An outdoor steel box is open at the bottom and needs a frame there that a removable cover can seal against. The frame is welded in between walls that are 886 x 210 mm apart inside. They are straight for only 7 mm above the frame's underside.

The cover is a 3 mm sheet with a closed-cell foam gasket, 3 mm thick, that must be squeezed to 2 mm all round. It comes off for service, outdoors, with hand tools.

Through the opening passes a mechanism 380 mm long. Measured from the box's long middle plane, it reaches 88 mm to the front and 87 mm to the rear. It can be shifted lengthwise as it goes in. Rain and condensation reach the frame. We build 1,500 boxes a year.

The mechanism decides the width of the frame. A border of 16 mm leaves an opening 178 wide, or 89 each side of the middle, so the unit passes with 1 mm at the front and 2 mm at the rear. The opening is 854 long.

The frame is of stainless 304, which withstands rain and condensation without a coating, and is cut by laser from 5 mm plate. That thickness stays below the walls' bends and gives M5 threads one diameter of engagement, so no nuts are needed inside.

Foam seals only if the 3 mm cover doesn't bow between screws. I therefore use 26 tapped holes in the middle of the border: eleven along each side, 85 apart, and two at each end, 64 apart. They are drilled and tapped in a jig after the frame is welded in, so that welding can't pull the pattern out of place. The holes run right through into the box, and the foam can't stop water that creeps up a thread. The screws therefore go in with medium-strength threadlocker, of a grade that cures on stainless steel. It fills the threads, yet lets the screws out with hand tools, and is renewed each time the cover comes off.

The model, in build123d:

```python
"""Bottom frame."""

from build123d import *

CUT = Mode.SUBTRACT
SHEET = 3
BOX_L = 892
SKIRT_W = 216
RIM_T = 5
RIM_W = 16
COVER_THREAD = 5  # tapped right through; threadlocker on the screws keeps water out
VENT, VENT_THREAD = Vector(170, -55), 12  # a hole in the cover, not cut in this frame
COVER_HOLES = [(85 * k, y) for k in range(-5, 6) for y in (-97, 97)] + [(x, y) for x in (-435, 435) for y in (-32, 32)]


def holes(d, *places):
    with Locations(*places):
        Circle(d / 2, mode=CUT)


thickness = RIM_T
hole = COVER_THREAD
inset = 0
window = True

length, width = BOX_L - 2 * SHEET, SKIRT_W - 2 * SHEET
with BuildPart() as part:
    with BuildSketch():
        RectangleRounded(length - 2 * inset, width - 2 * inset, 1 + 2 * inset)
        if window:
            RectangleRounded(length - 2 * RIM_W, width - 2 * RIM_W, 4, mode=CUT)
        else:
            holes(VENT_THREAD + 0.3, VENT)  # gland hole M12
        holes(hole, *COVER_HOLES)
    extrude(amount=thickness)

result = part.part
```
